Please design the hinge pin for the middle joint of a prosthetic finger. Each hand has four, so we make 4,000 a year.

Measured from the middle of the joint, the finger's two cast aluminium ears run from 5.1 to 6.6 mm on either side, with 2.5 mm reamed bores. The fingertip's hub, 9.8 mm wide and also bored 2.5 mm, turns between them through about 85°. With the fingers straight, the next one is some 9 mm away; in a fist, less than 2 mm is left beside the little finger's joint. An open finger can be folded by hand through 44°.

The worst load is 590 N across the pin, when somebody leans on the fingertip. The pin must come out with the finger in place and small hand tools only, because that is how a jammed finger is freed. Expect sweat.

The pin has to slide out easily yet never wander, so it has a head at one end and a groove for an E-clip at the other. Nothing is pressed. To come free it must travel 14.6 mm, more than the 9 mm between straight fingers. So its head faces the nearer edge of the hand, and for the middle and ring fingers the neighbour on that side is first folded out of the way.

It is turned from 42CrMo4 and nickelled against sweat. The shank is 2.46 mm, a running fit in the 2.5 mm bores. Each of the two shear planes takes 295 N on 4.75 mm², which is 62 MPa. The wide hub supports the pin almost up to the ears, so bending stays small.

From head to groove it measures 13.5 mm, 0.3 mm more than the ears span, so the clip doesn't clamp the joint. The head is 4 mm across and only 0.6 mm thick. The groove is 1.9 mm in diameter and 0.55 mm wide, with a 0.7 mm tail behind it. The pin stands out by 0.75 mm at its head and 1.4 mm at its tail; both are kept this short because a fist leaves so little room.

CAD program (build123d, mm):

```python
"""Middle pin."""

from build123d import *

SCREW = {1.6: (0.35, 3.0, 1.8), 2: (0.4, 3.8, 2.2), 2.5: (0.45, 4.7, 2.7), 3: (0.5, 5.5, 3.2)}
PITCH = {d: row[0] for d, row in SCREW.items()} | {4: 0.7, 8: 1}
RUN = 0.04
CLIP = (1.9, 4.5, 0.5)
PIVOT, PIVOT_HEAD, PIVOT_HEAD_T, PIVOT_TAIL = 2.5, 4, 0.6, 0.7
EAR_HALF = 6.6
MIDDLE_GRIP = 2 * EAR_HALF + 0.3


def corners(*points):
    return Face(Wire.make_polygon(points))


def turned(profile):
    """The solid that a half section of (radius, z) corners sweeps about z."""
    return Solid.revolve(Plane.XZ * corners(*profile), 360, Axis.Z)


def drill(holes):
    """The solids of drilled holes, to be subtracted from a part; this pin has none. A tapped hole has its major diameter as far as the thread goes."""
    for hole in holes:
        r, core = hole.d / 2, (hole.d - PITCH[hole.d]) / 2 if hole.tap else hole.d / 2
        mouth = [(hole.sink / 2 + 1, -1), (r, hole.sink / 2 - r)] if hole.sink else [(r, -0.5 * hole.reamed)]
        step = [(r, hole.tap), (core, hole.tap), (core, hole.depth)] if 0 < hole.tap < hole.depth else [(r, hole.depth)]
        yield Plane(hole.at, z_dir=hole.along) * turned([(0, mouth[0][1]), *mouth, *step, (0, hole.depth)])


def pin_profile(grip, d=PIVOT):
    """Head under z = 0, and the groove of a DIN 6799 clip at the end of the grip."""
    r, groove, head = (d - RUN) / 2, CLIP[0] / 2, PIVOT_HEAD / 2
    far = grip + CLIP[2] + 0.05
    end = far + PIVOT_TAIL
    return [(0, -PIVOT_HEAD_T), (head, -PIVOT_HEAD_T), (head, 0), (r, 0), (r, grip), (groove, grip), (groove, far), (r, far), (r, end - 0.3), (r - 0.3, end), (0, end)]


profile = pin_profile(MIDDLE_GRIP)
holes = ()

with BuildPart() as piece:
    with BuildSketch(Plane.XZ):
        add(corners(*profile))
    revolve(axis=Axis.Z)
    if holes:
        add(list(drill(holes)), mode=Mode.SUBTRACT)

result = piece.part
```
